- Steadies the top of a filter's pressure box, which stands on a shelf and ends well below the next one. One stay goes to each side of the box.
- Datum: underside of the upper shelf, a 1 mm sheet of stainless 304, in the middle between the box's sides.
- On the box's side: a stainless 304 lug with an upright face, 309.5 mm from the middle. It is 36 mm high, from 157 to 193 mm below the shelf, and 96 mm long toward the chamber.
- The height between lug and shelf scatters from box to box.
- Beyond the lug's face the shelf is free for 100 mm.
- Load: someone tugging at a stuck filter pulls the box's top toward the chamber with 50 N. One stay may have to take it alone.
- Surroundings: clean filtered air, 5 to 35 °C.
- Quantity: 1200 a year.

The pull runs toward the chamber, along the lug's face, so I lay a flat strip on that face and let it work edgewise. It is 50 mm wide and 1.5 thick. From the shelf to the lug's top edge is 157 mm, so 50 N gives 7850 N·mm. Edgewise that is 7850 / 625 = 13 MPa. With the strip turned flat to the pull it would be 7850 / 18.75 = 419 MPa, and it would bend.

The leg is 175 mm long and ends at the lug's mid-height, which laps it by 18 mm. Before welding it can slide up or down on the lug, and that takes up the scatter in height. At the top, 20 mm is folded outward to lie flat under the shelf, as the edge of a strip would be hard to weld to 1 mm sheet.

Stainless 304 matches what it is welded to and sheds no rust into clean air. One laser cut and one bend make it.

The model, in CadQuery:

```python
"""Box stay.

The origin is under the shelf on the lug's face, 309.5 mm from the middle between the box's sides; y runs outward from the box, z up.
"""

import cadquery as cq

LIP = 20
CHANNEL_T = 1.5
PLENUM_H = 926
CLAMP_PITCH = (648, 576)
STAY_W, STAY_L = 50, (PLENUM_H - CLAMP_PITCH[1]) / 2  # it laps half of an upper filter lug

result = (
    cq.Workplane("YZ")
    .polyline([
        (LIP, 0),
        (0, 0),
        (0, -STAY_L),
        (CHANNEL_T, -STAY_L),
        (CHANNEL_T, -CHANNEL_T),
        (LIP, -CHANNEL_T),
    ])
    .close()
    .extrude(STAY_W / 2, both=True)
    .edges(cq.selectors.NearestToPointSelector((0, CHANNEL_T, -CHANNEL_T)))
    .fillet(CHANNEL_T)
    .edges(cq.selectors.NearestToPointSelector((0, 0, 0)))
    .fillet(2 * CHANNEL_T)
)
```
